This is the removable lid over a spraying drone's electronics. Origin: centre of the floor plate's top face, x right, y to the tail, z up.

It closes round a tray that reaches 116.3 to the sides, 125.8 to nose and tail and 134.3 along the arms at z = 15. Four M3 screws enter brackets at y = ±36, z = 12. Lead loops inside rise to z = 49.

Four arms, 30 in diameter, leave at z = 19, 42 degrees from x; the lid must lift straight off over them. Two battery sockets, 28 wide and up to z = 13, face the tail at x = ±24. Below, two packs slide out under the tail, 150.5 wide together, rising to z = -9 on the way. On the left an antenna's dome, from z = 118 up, reaches in over the lid to x = -103; its mast unplugs.

At the nose it carries a camera centred at z = 7: two M3 screws 13 either side and 14 above centre, with a 7 mm plug between them.

Rain, sun, spray mist. 300 a year.

I form the lid from ABS over a male tool, with 2 mm walls, and paint it. At 300 a year an injection tool of this size would not pay. Walls lean 3 degrees for release, and edges are rounded to 6 mm.

It is an octagon, 241 wide and 268 long at the rim, from z = -10 to 80, so the skirt overlaps the tray and sheds water outside it. Two raised shoulders flank a lane sunk by 4 mm, and the folds stiffen a large thin sheet. The lane runs down the nose and gives the camera a flat seat.

Arm notches are 32 wide and open downward, so the lid lifts off with the arms in place, once the left antenna's mast is unplugged. The sockets fill notches 29 wide. At the tail the rim is cut back to z = -4.5 over 164 mm. Left at -10, it would catch the packs, which rise to -9.

Side screws get 3.4 mm holes; the camera's plug passes an 8 mm one.

The model, in CadQuery:

```python
"""Canopy. Here z = 0 lies 281 below the floor plate's top face, the brief's origin."""

from math import cos, radians, sin, tan
import cadquery as cq

ARM_Z, ARM_ANGLE = 300, 42
HEADINGS = (-ARM_ANGLE, ARM_ANGLE - 180, 180 - ARM_ANGLE, ARM_ANGLE)
CLEAR = {3: 3.4, 4: 4.5, 5: 5.5}
SEAT_H = 38
DECK_Z = ARM_Z - SEAT_H / 2  # top of the bottom plate
BRACKET_Y = 36
MAIN_AT = (24, 119)
MAIN_SIZE = (28, 22, 13)
CAMERA_PLUG = (7, 18)
RIM_Z, CANOPY_TOP, CANOPY_WALL, CANOPY_R, DRAFT = 271, 361, 2, 6, 3
CANOPY_PLAN = (120.5, 134, 138.5)  # at the rim
LANE_HALF, LANE_DEPTH = 47, 4
NOSE_CREST, NOSE_SLOPE, TAIL_CREST, TAIL_SLOPE = -80, 30, 62, 8
SIDE_CREST, SIDE_SLOPE, EAVE_Z, EAVE_SLOPE = 66, 15, 325, 34
ARM_NOTCH_W, ARM_NOTCH_UP = 32, 15.5  # the canopy lifts off over the arms
PLUG_NOTCH_W, PLUG_NOTCH_Z = MAIN_SIZE[0] + 1, DECK_Z + MAIN_SIZE[2] + 0.5  # each battery socket fills its notch
TAIL_TRIM_HALF, TAIL_TRIM_Y, TAIL_TRIM_Z = 82, 108, 276.5  # the rim is cut back where the packs pass
CANOPY_SCREW_Z = 293
CAMERA_Z = 288
CAMERA_SCREW = (13, 14)  # across and up
BOTH = (1, -1)


def polar(radius, angle, z=0):
    return cq.Vector(radius * cos(radians(angle)), radius * sin(radians(angle)), z)


def facet(at, heading, rise):
    """A face through a point that looks toward a heading, and up by an angle."""
    return cq.Vector(*at) if isinstance(at, tuple) else at, polar(cos(radians(rise)), heading, sin(radians(rise)))


def faceted(facets, radius, inset=0):
    """The body that the facets enclose, with round edges; inset gives the room inside a wall."""
    core = cq.Workplane("XY", origin=(0, 0, 200)).box(900, 900, 900)
    for at, normal in facets:
        plane = cq.Plane(origin=at - normal * radius, normal=normal)
        core = core.cut(cq.Workplane(plane).rect(3000, 3000).extrude(1500))
    shells = core.solids().val().shell([], radius - inset).Shells()
    outer = max(shells, key=lambda s: s.Area())
    return cq.Workplane(obj=cq.Solid.makeSolid(outer))


CANOPY_SIDE = CANOPY_PLAN[0] - (CANOPY_SCREW_Z - RIM_Z) * tan(radians(DRAFT))
CAMERA_SEAT = cq.Plane(
    origin=(0, LANE_DEPTH - CANOPY_PLAN[1] + (CAMERA_Z - RIM_Z) * tan(radians(DRAFT)), CAMERA_Z),
    xDir=(1, 0, 0),
    normal=(0, -cos(radians(DRAFT)), sin(radians(DRAFT))),
)


def canopy_form(inset):
    """Two raised shoulders with a sunk lane between them, solid, and running on below the rim."""
    side, nose, corner = CANOPY_PLAN
    skirt = facet((0, 0, RIM_Z - 30), 0, -90)
    spine = [
        facet((0, -nose, RIM_Z), -90, DRAFT),
        facet((0, NOSE_CREST, CANOPY_TOP), -90, 90 - NOSE_SLOPE),
        facet((0, 0, CANOPY_TOP), 0, 90),
        facet((0, TAIL_CREST, CANOPY_TOP), 90, 90 - TAIL_SLOPE),
        facet((0, nose, RIM_Z), 90, DRAFT),
    ]
    shoulder = faceted([
        skirt,
        *spine,
        facet((LANE_HALF - 2, 0, RIM_Z), 180, DRAFT),
        facet((side, 0, RIM_Z), 0, DRAFT),
        *[facet(polar(corner, s * ARM_ANGLE, RIM_Z), s * ARM_ANGLE, DRAFT) for s in BOTH],
        facet((SIDE_CREST, 0, CANOPY_TOP), 0, 90 - SIDE_SLOPE),
        facet(polar(corner - 3, -ARM_ANGLE, EAVE_Z), -ARM_ANGLE, 90 - EAVE_SLOPE),
    ], CANOPY_R, inset)
    lane = faceted([
        skirt,
        *[(at - normal * LANE_DEPTH, normal) for at, normal in spine],
        facet((LANE_HALF + 15, 0, 0), 0, 0),
        facet((-LANE_HALF - 15, 0, 0), 180, 0),
    ], CANOPY_R, inset)
    return lane.union(shoulder).union(shoulder.mirror("YZ"))


CAMERA_HOLES = [(s * CAMERA_SCREW[0], CAMERA_SCREW[1], CLEAR[3] if s else CAMERA_PLUG[0] + 1) for s in (-1, 0, 1)]  # two screws, and the lead with its plug


def make_canopy():
    canopy = canopy_form(0).cut(canopy_form(CANOPY_WALL))
    canopy = canopy.cut(cq.Workplane("XY", origin=(0, 0, RIM_Z)).rect(400, 400).extrude(-100))

    arm_notch = (
        cq.Workplane("XY", origin=(0, 0, ARM_Z + ARM_NOTCH_UP))
        .center(CANOPY_PLAN[2], 0)
        .rect(20, ARM_NOTCH_W)
        .extrude(-60)
    )
    for heading in HEADINGS:
        canopy = canopy.cut(arm_notch.rotate((0, 0, 0), (0, 0, 1), heading))

    canopy = canopy.cut(
        cq.Workplane("XY", origin=(0, 0, PLUG_NOTCH_Z))
        .pushPoints([(s * MAIN_AT[0], CANOPY_PLAN[1]) for s in BOTH])
        .rect(PLUG_NOTCH_W, 30)
        .extrude(-60)
    )
    canopy = canopy.cut(
        cq.Workplane("XY", origin=(0, 0, TAIL_TRIM_Z))
        .center(0, CANOPY_PLAN[1])
        .rect(2 * TAIL_TRIM_HALF, 2 * (CANOPY_PLAN[1] - TAIL_TRIM_Y))
        .extrude(-60)
    )

    for s in BOTH:
        wall = cq.Plane(
            origin=(s * CANOPY_SIDE, 0, CANOPY_SCREW_Z),
            xDir=(0, 1, 0),
            normal=(s * cos(radians(DRAFT)), 0, sin(radians(DRAFT))),
        )
        canopy = canopy.cut(
            cq.Workplane(wall)
            .pushPoints([(-BRACKET_Y, 0), (BRACKET_Y, 0)])
            .circle(CLEAR[3] / 2)
            .extrude(5, both=True)
        )
    for x, y, d in CAMERA_HOLES:
        canopy = canopy.cut(cq.Workplane(CAMERA_SEAT).moveTo(x, y).circle(d / 2).extrude(5, both=True))
    return canopy


result = make_canopy()
```
